The rear cross beam of a robot station's base is a steel tube, 150 mm high and 120 mm wide, with 5 mm walls and 8 mm corner radii. A second steel tube, 110 high, 50 wide, with 3 mm walls and also drawn with 8 mm corners, runs through its middle and stands 3 mm out of each end; a sliding bar of about 5 kg moves in it. We need a part that closes the beam's end round the inner tube and holds that tube in place, without standing beyond the inner tube's end or the beam's outline. Both tubes have ordinary mill tolerances, and the base is painted afterwards. 400 are needed a year.

The part has to close a ring-shaped opening and tie two steel tubes together, so it is a flat plate of S235, laser cut and welded to both. At 3 mm thick it ends flush with the inner tube.

The outline is 144 x 114 mm with 8 mm corners. That leaves a 3 mm step inside the beam's edge for the weld bead, and the plate still covers 2 mm of the beam's wall, or 0.8 mm at an 8 mm beam corner. With a step of only 1 mm, a 3 mm bead would stand about 2 mm proud of the beam. At the corners even that step could vanish: cold-formed tube has outer corners of 1.6 to 2.4 times its wall, so up to 12 mm on the beam, and there a plate of 148 x 118 mm with 7 mm corners would itself stand out by 0.7 mm. This one stays 2.6 mm inside.

The window is 112 x 52 mm, 2 mm larger each way than the inner tube, so that the flat sides of a tube at the top of its tolerance still clear it. Its corners are 4 mm, because with a 3 mm wall the inner tube's corners come at 4.8 to 7.2 mm. In a window with 8 mm corners the sharpest would foul by 0.4 mm on a tube at the top of its tolerance, and would hold even a tube of nominal size 0.9 mm off the lower edge. The bluntest leave a gap of about 3.5 mm at the window's upper corners, where the bead takes a second pass. The window sits 1 mm above centre, so the inner tube rests on the window's lower edge at the right height while it is welded, and needs no packing. The narrowest web, above the window, is 15 mm. The bar's 5 kg is a small load for it.

CAD program (build123d, mm):

```python
"""Beam cap. The beam's height lies along X, with its top toward -X; the face z = 0 lies on the beam's end."""

from build123d import *

BASE_H = 150
FRAME_R = 8
END_CAP_T = 3
BEAM_W = 120
SLEEVE_W = 50
SLEEVE_H = 110
WINDOW_PLAY = 1
WINDOW_R = 4  # below the inner tube's sharpest corner, 4.8
WELD_STEP = 3  # from the beam's edge to the plate's, for the bead


def slab(plane, width, height, radius, thickness, centre=(0, 0), mode=Mode.ADD):
    with BuildSketch(plane) as outline, Locations(centre):
        RectangleRounded(width, height, radius) if radius else Rectangle(width, height)
    extrude(outline.sketch, thickness, mode=mode)


with BuildPart() as cap:
    slab(Plane.XY, BASE_H - 2 * WELD_STEP, BEAM_W - 2 * WELD_STEP, FRAME_R, END_CAP_T)
    slab(Plane.XY, SLEEVE_H + 2 * WINDOW_PLAY, SLEEVE_W + 2 * WINDOW_PLAY, WINDOW_R, END_CAP_T, (-WINDOW_PLAY, 0), Mode.SUBTRACT)

result = cap.part
```
